People lift a 4.5 kg kitchen tool by its mains cord, so inside the housing something must hold the cord's jacket and keep that pull, 44 N, off the wires. The 7.8 mm round PVC cord lies across a plastic rib, the datum; level with the rib's edge, on either side of the cord, stand two 5.8 mm bosses, 15 mm apart, with pilot holes for 2.9 mm thread-forming screws. The part closes over the cord from above and must be electrically insulating; 4,000 a year are fitted by hand.

The grip should not depend on how hard the fitter turns the screws. I therefore make a bar on two feet. The feet land on the bosses and stop the bar 5.8 mm above the rib, so the 7.8 mm cord is always squeezed by 2 mm, about a quarter of its thickness. That should hold 44 N, which a pull test must confirm.

The bar is 3 mm thick, 6.3 mm wide and 21.3 mm long, with round ends. The feet are 6 mm posts that taper by 1° toward the bosses. They leave 9 mm between them, so the cord drops in without being forced. A 3.2 mm hole runs through bar and foot at each end for the screw.

It is moulded in flame-retardant PA6-GF30, which insulates and is stiff enough to keep its squeeze. The mould parts under the bar, and everything draws along the screws, so it needs no side action.

CAD program (FreeCAD, mm):

```python
"""Cord clamp. A bar on two feet, which bridges the cord and squeezes it against the shell's rib."""

import math

import FreeCAD as App
import Part
from FreeCAD import Vector

SMALL_HOLE = 3.2
SMALL_BOSS = 5.8
CLAMP_PITCH = 15
CLAMP_GAP = 5.8
CLAMP_T = 3

x = CLAMP_PITCH / 2
bar_r = (SMALL_BOSS + 0.5) / 2
outline = Part.Wire([
    Part.LineSegment(Vector(-x, -bar_r, CLAMP_GAP), Vector(x, -bar_r, CLAMP_GAP)).toShape(),
    Part.Arc(
        Vector(x, -bar_r, CLAMP_GAP), Vector(x + bar_r, 0, CLAMP_GAP), Vector(x, bar_r, CLAMP_GAP)
    ).toShape(),
    Part.LineSegment(Vector(x, bar_r, CLAMP_GAP), Vector(-x, bar_r, CLAMP_GAP)).toShape(),
    Part.Arc(
        Vector(-x, bar_r, CLAMP_GAP), Vector(-x - bar_r, 0, CLAMP_GAP), Vector(-x, -bar_r, CLAMP_GAP)
    ).toShape(),
])
bar = Part.Face(outline).extrude(Vector(0, 0, CLAMP_T))

# each foot narrows by 1 degree towards its free end
foot_r = SMALL_BOSS / 2 + 0.1
foot = Part.makeCone(foot_r - CLAMP_GAP * math.tan(math.radians(1)), foot_r, CLAMP_GAP)
feet = [foot.translated(Vector(side * x, 0, 0)) for side in (-1, 1)]

clamp = bar.multiFuse(feet)
for side in (-1, 1):
    clamp = clamp.cut(
        Part.makeCylinder(SMALL_HOLE / 2, CLAMP_GAP + CLAMP_T + 2, Vector(side * x, 0, -1))
    )

result = clamp.removeSplitter()
Part.show(result)
```
